Under a closed mixing chamber, a small motor must drag round a stir bar, 4 mm thick and 6 mm long, at 600 rpm with about 0.002 N m. Heights are from the motor's mounting face: screw heads reach 3.1 mm, the 2 mm shaft ends at 13 mm, a plastic cover begins at 17 mm and the bar's underside lies at 28 mm, while screw bosses leave a space 36 mm across. Design the carrier for two bought magnets, 6 mm across and 3 mm thick; it runs dry, and 500 are built a year.

Magnetic pull falls off fast with distance, so the magnets belong as high as the cover allows. The rotor's top runs at 15.5 mm, 1.5 mm under the cover, and the magnets lie flush with it. That still leaves 12.5 mm to the stir bar, and whether the bar follows at 600 rpm has to be tested.

The rotor is aluminium, which doesn't short the magnets' field as steel would. It is a turned disc, 22 mm across and 8 mm thick, with a reamed 2 mm bore that is glued on the shaft over 5.5 mm.

Two flat pockets, 6.1 mm across and 3 mm deep, sit opposite each other at a 6 mm radius, so the rotor is balanced. About 2 mm of metal remains between each pocket and the bore, and as much outside it. The magnets are glued in, one with its north pole up and the other with its south pole up; with like poles up, they wouldn't turn the bar.

The model, in build123d:

```python
"""Magnet rotor. z = 0 is its underside, 7.5 mm above the motor's mounting face."""

import math
from collections import namedtuple
from build123d import *

Round = namedtuple("Round", "outside inside grooves threads", defaults=((), (), ()))  # steps of (diameter, from z, to z)
Bore = namedtuple("Bore", "at along d depth tap thread sink ream flat", defaults=(0, 0, 0, False, False))
DOWN = (0, 0, -1)


def polar(radius, angle, centre=(0, 0)):
    return centre[0] + radius * math.cos(math.radians(angle)), centre[1] + radius * math.sin(math.radians(angle))


def ring(radius, *angles, centre=(0, 0)):
    return [polar(radius, a, centre) for a in angles]


def tan(angle):
    return math.tan(math.radians(angle))


def drilled(places, z, along, d, depth, **more):
    """Upright holes that enter at height z."""
    return [Bore((x, y, z), along, d, depth, **more) for x, y in places]


FLAT_DEPTH = 0.5
MAGNET_ROTOR = Round([(22, 0, 8)], [(2, 0, 8)])
MAGNET_ROTOR_HOLES = drilled(ring(6, 0, 180), 8, DOWN, 6.1, 3, flat=True)


def block(x0, x1, y0, y1, z0, z1, mode=Mode.ADD):
    with Locations((x0, y0, z0)):
        Box(x1 - x0, y1 - y0, z1 - z0, align=Align.MIN, mode=mode)


def drill(holes):
    """Drilled holes with their points, threads and countersinks."""
    kinds = {}
    for hole in holes:
        kinds.setdefault(hole[2:], []).append(Plane(hole.at, z_dir=hole.along))
    for (d, depth, size, thread, sink, _, flat), planes in kinds.items():
        r, mouth = d / 2, (size or d) / 2
        points = [(0, 0), (sink / 2, 0), (mouth, sink / 2 - mouth)] if sink else [(0, 0), (mouth, 0)]
        points += [(mouth, thread), (r, thread)] if size else []
        with BuildPart(mode=Mode.PRIVATE) as tool:
            revolve(outline([*points, (r, depth), (0, depth + (0 if flat else r / tan(59)))], Plane.XZ), Axis.Z)
        with Locations(*planes):
            add(tool.part, mode=Mode.SUBTRACT)


def outline(points, plane=Plane.XY):
    with BuildSketch(plane) as shape:
        with BuildLine():
            Polyline(*points, close=True)
        make_face()
    return shape.sketch


def contour(steps, outward):
    """Radius and height along turned steps, with a lead-in chamfer on each standing edge."""
    ends = [d if isinstance(d, tuple) else (d, d) for d, _, _ in steps]
    points = []
    for k, ((d0, d1), (_, z0, z1)) in enumerate(zip(ends, steps)):
        before, after = ends[k - 1][1] if k else None, ends[k + 1][0] if k + 1 < len(steps) else None
        edge = 0.5 if min(d0, d1) > 14 and z1 - z0 > 3 else 0.3
        stands = [d0 == d1 and d0 > 3 and (other is None or (d0 - other) * outward > 2.5 * edge) for other in (before, after)]
        points += [(d0 / 2 - outward * edge, z0), (d0 / 2, z0 + edge)] if stands[0] else [(d0 / 2, z0)]
        points += [(d1 / 2, z1 - edge), (d1 / 2 - outward * edge, z1)] if stands[1] else [(d1 / 2, z1)]
    return [p for k, p in enumerate(points) if not k or p != points[k - 1]]


def lathe(shape):
    """Revolves a turned piece, and cuts its bore and grooves."""
    skin = contour(shape.outside, 1)
    revolve(outline([(0, skin[0][1]), *skin, (0, skin[-1][1])], Plane.XZ), Axis.Z)
    runs = [[]]
    for step in shape.inside:
        runs[-1].append(step) if step[0] else runs.append([])
    for run in filter(None, runs):
        bore = bore_contour(shape, run)
        revolve(outline([(0, bore[0][1]), *bore, (0, bore[-1][1])], Plane.XZ), Axis.Z, mode=Mode.SUBTRACT)
    for d, z0, z1 in shape.grooves:
        top = max(r for r, z in skin if z0 - 1 <= z <= z1 + 1) if any(z0 - 1 <= z <= z1 + 1 for _, z in skin) else max(skin)[0]
        revolve(outline([(d / 2, z0), (top + 1, z0), (top + 1, z1), (d / 2, z1)], Plane.XZ), Axis.Z, mode=Mode.SUBTRACT)


def bore_contour(shape, steps):
    """A blind bore has no chamfer at its floor."""
    points = contour(steps, -1)
    if steps[0][1] > shape.outside[0][1] and steps[0][0] > 3:
        points[:2] = [(steps[0][0] / 2, steps[0][1])]
    if steps[-1][2] < shape.outside[-1][2] and steps[-1][0] > 3:
        points[-2:] = [(steps[-1][0] / 2, steps[-1][2])]
    return points


shape = MAGNET_ROTOR
holes = MAGNET_ROTOR_HOLES
flats = ()

with BuildPart() as piece:
    lathe(shape)
    for z0, z1 in flats:
        block(shape.outside[0][0] / 2 - FLAT_DEPTH, 9, -9, 9, z0, z1, Mode.SUBTRACT)
    drill(holes)

result = piece.part
```
